- Datum: the face where the front bumper sits.
- Bore: 16 mm, hard anodised. The piston is the rod's second support.
- End covers: 29.5 mm apart. Travel is 10.4 mm, and a 3 mm bumper sits at each end.
- Bumpers: elastic rings, 13.5 mm outside, with a 7.6 mm hole through a 1.2 mm web. They must stay on by themselves. Each cover has a 9 mm pocket in its middle, 0.7 mm deep in front and 1.7 mm at the rear, where the rod's 1 mm high head goes in too.
- Rod: 5.96 mm to a 140 degree shoulder 10.6 mm behind the datum, then a 4 mm stem whose head bears at 14.9 mm. An O-ring 4.2 x 1, in a groove of the rod 6.6 to 7.9 mm behind the datum, must seal against the piston's hole.
- Seal: 11.5 mm inside, 1.7 mm wide at its foot.
- Magnet: split, springy ring, 14.5 x 9 x 6.9 mm.
- Load: rare 2 kN between either bumper and the rod.
- Job: drives the rod of an air cylinder, 20,000 a year.

Covers, travel and bumpers leave 29.5 - 10.4 - 6 = 13.1 mm between the bumper seats, which must hold seal and magnet. Because the magnet ring springs open, the piston can be one piece. It is turned from 6061-T6 with lands, grooves and rod seat in one chucking, then chromated.

Three lands of 15.92 mm guide it. The seal groove is 2 mm wide and the magnet groove 7 mm. The rear land is 2 mm thick: a 2 kN blow bends it, taken as a short cantilever, to 6 x 2000 x 1.33/(π x 9 x 2²) = 141 MPa. The neck under the magnet, 9 mm outside and 6 mm inside, carries 2000/35.3 = 57 MPa.

Each end has a nose with a 7.6 mm neck and an 8.2 mm bead, over which the bumper snaps. It is 1.8 mm long and enters the cover's pocket once the bumper is squeezed by more than 1.2 mm. The hole steps from 6 to 4.1 mm over a cone that matches the shoulder.

The model, in build123d:

```python
"""Piston. Three lands with the seal and the magnet between them, a nose at each end, and a stepped hole. The front face is z = 0."""

from math import radians, tan
from build123d import *

BORE = 16
STROKE = 10
TRAVEL = STROKE + 0.4  # from bumper to bumper, so that the stroke keeps its +1/0 at all tolerances
EDGE = 0.3  # broken edges and small lead-ins
LEAD = 30  # degrees of the lead-ins that seals pass
MOAT_DEPTH = 1.5
COVER_AT = MOAT_DEPTH
COVER_LENGTH = 13
SHOULDER_AT = 38.5
SHOULDER_POINT = 140
STEM_D = 4
BUMPER_THICK = 3
PISTON_D, PISTON_BORE, PISTON_EYE, PISTON_LENGTH = BORE - 0.08, 6, STEM_D + 0.1, 13.1
PISTON_AT = COVER_AT + COVER_LENGTH + TRAVEL + BUMPER_THICK
SEAL_GROOVE_AT, SEAL_ROOT_D, SEAL_GROOVE_W = 29, 11.5, 2
MAGNET_AT = 32
MAGNET_BORE = 9
MAGNET_GROOVE_W = 7
NECK_D, NECK_W, BEAD_D, BEAD_W = 7.6, 1.3, 8.2, 0.5  # a nose at each end holds a bumper
NOSE = NECK_W + BEAD_W


def half_section(*points):
    """A sketch for revolving about Z, from (diameter, z) corners."""
    with BuildSketch(Plane.XZ) as sketch:
        Polygon(*[(d / 2, z) for d, z in points], align=None)
    return sketch.sketch


def groove(root_d, top_d, z, width):
    """The half section of a square groove."""
    return half_section((root_d, z), (top_d, z), (top_d, z + width), (root_d, z + width))


def lead(d0, d1):
    """Length of a lead-in between two diameters."""
    return abs(d1 - d0) / 2 / tan(radians(LEAD))


def shoulder_at(d):
    """Where the cone on which the piston sits has this diameter."""
    return SHOULDER_AT + (PISTON_BORE - d) / 2 / tan(radians(SHOULDER_POINT / 2))


half = [(NECK_D, NOSE), (BEAD_D, NOSE - EDGE), (BEAD_D, NECK_W), (NECK_D, NECK_W), (NECK_D, 0), (PISTON_D - 2 * EDGE, 0), (PISTON_D, -EDGE)]
tip = PISTON_LENGTH + NOSE
with BuildPart() as piston:
    revolve(half_section(
        *[(d, -s) for d, s in half], *[(d, PISTON_LENGTH + s) for d, s in reversed(half)],
        (PISTON_EYE + 2 * EDGE, tip), (PISTON_EYE, tip - EDGE), (PISTON_EYE, shoulder_at(PISTON_EYE) - PISTON_AT),
        (PISTON_BORE, SHOULDER_AT - PISTON_AT), (PISTON_BORE, lead(0, 2 * EDGE) - NOSE), (PISTON_BORE + 2 * EDGE, -NOSE)))
    revolve(groove(SEAL_ROOT_D, BORE, SEAL_GROOVE_AT - PISTON_AT, SEAL_GROOVE_W), mode=Mode.SUBTRACT)
    revolve(groove(MAGNET_BORE, BORE, MAGNET_AT - PISTON_AT, MAGNET_GROOVE_W), mode=Mode.SUBTRACT)

result = piston.part
```
